Between a small pinion and the turning table above it, this part passes on 0.46 N m and carries the upper bearing. Heights are from the unit's base. The pinion's teeth end at z 14.5; its 6.523 mm stem, with two flats 5.77 mm apart, goes on up to z 20.8. The bearing has a 17 mm bore and occupies z 19 to 23, and its inner ring is 18.7 mm outside. The housing leaves 10.5 mm of diameter up to z 17 and 21.6 mm above. The table's spigot enters the bearing from above down to z 21.3. Six M2.5 screws on an 11.5 mm circle reach down to z 18.5 and pull the table against the inner ring, and a 2 mm dowel, 5 mm long and 6.3 mm from the axis, clocks it in a blind hole that ends at z 23.6. Seen from above and counted anticlockwise from the square to one of the stem's flats, the dowel stands at 15 degrees and the first of the evenly spaced screws at 45. The table may pull upward with 50 N. 5,000 a year.

Short M2.5 threads and a press fit in a thin hub both call for steel, so it is turned from C45.

The hub is 8.5 mm across, which leaves 1 mm of wall round the stem and 1 mm of air to the housing. It stands on the ends of the teeth, which sets the height. Above it a collar of 18.4 mm, from z 17.5 to 19, carries the bearing's inner ring and stays inside its 18.7 mm outside, clear of the shield.

The head is ground to 17.005 mm for a light press in the bearing. It ends at z 21, 0.3 mm below the table's spigot, so the screws clamp the inner ring and not the two parts on each other. The screws get 2.5 mm of thread.

The 6.5 mm hole is broached with two flats. The dowel's hole is 2.7 mm deep with a step at its floor, and a 1.6 mm vent below lets air out as the dowel is pressed in.

The model, in CadQuery:

```python
"""Pinion flange. Heights are those above the unit's base. Its hub stands on the ends of the teeth; its head carries the upper bearing and the table."""

from math import cos, radians, sin
import cadquery as cq

EDGE = 0.3  # broken edges and lead-ins
UPPER_D = 17
UPPER_Z = 19
HEAD_FIT = 0.005
SHOULDER_D = 18.4
TEETH_TOP_Z = 14.5
STEM_D = 6.5
STEM_FLATS = 5.8
FLANGE_HUB_D, FLANGE_FILLET, COLLAR_Z, HEAD_D, HEAD_Z = 8.5, 0.2, 17.5, UPPER_D + HEAD_FIT, 21
PIN_D = 2
PIN_R = 6.3
PIN_ANGLE = 15
PIN_Z = 18.3
PIN_VENT_D = 1.6
TABLE_SCREWS, TABLE_SCREW_CIRCLE, TABLE_SCREW_ANGLE = 6, 11.5, 45
TABLE_SCREW = 2.5


def revolved(*points):
    """A section revolved about Z, from (radius, height) points."""
    return cq.Workplane("XZ").polyline(points).close().revolve(360, (0, 0), (0, 1))


def mouth_chamfer(d, size):
    """The room of a chamfer on a hole's mouth at z = 0, the hole running up."""
    return revolved((0, 0), (d / 2 + size, 0), (d / 2 - 2 * size, 3 * size), (0, 3 * size))


pin_axis = (PIN_R * cos(radians(PIN_ANGLE)), PIN_R * sin(radians(PIN_ANGLE)))

hub, collar, seat = FLANGE_HUB_D / 2, SHOULDER_D / 2, HEAD_D / 2
flange = (
    revolved((0, TEETH_TOP_Z), (hub, TEETH_TOP_Z), (hub, COLLAR_Z), (collar, COLLAR_Z), (collar, UPPER_Z),
             (seat, UPPER_Z), (seat, HEAD_Z - EDGE), (seat - EDGE, HEAD_Z), (0, HEAD_Z))
    .edges(cq.selectors.RadiusNthSelector(0)).edges(">Z")
    .fillet(FLANGE_FILLET)
)

stem_plane = cq.Workplane("XY", origin=(0, 0, TEETH_TOP_Z))
stem = (
    stem_plane.circle(STEM_D / 2).extrude(HEAD_Z - TEETH_TOP_Z)
    .intersect(cq.Workplane("XY", origin=(0, 0, TEETH_TOP_Z))
               .rect(STEM_FLATS, 2 * STEM_D).extrude(HEAD_Z - TEETH_TOP_Z))
)

result = (
    flange
    .cut(stem)
    .cut(mouth_chamfer(STEM_D, EDGE).translate((0, 0, TEETH_TOP_Z)))
    .faces(">Z").workplane(origin=(0, 0, HEAD_Z))
    .polarArray(TABLE_SCREW_CIRCLE / 2, TABLE_SCREW_ANGLE, 360, TABLE_SCREWS)
    .hole(TABLE_SCREW)
    .faces(">Z").workplane(origin=(0, 0, HEAD_Z))
    .pushPoints([pin_axis])
    .cboreHole(PIN_VENT_D, PIN_D, HEAD_Z - PIN_Z)
)
```
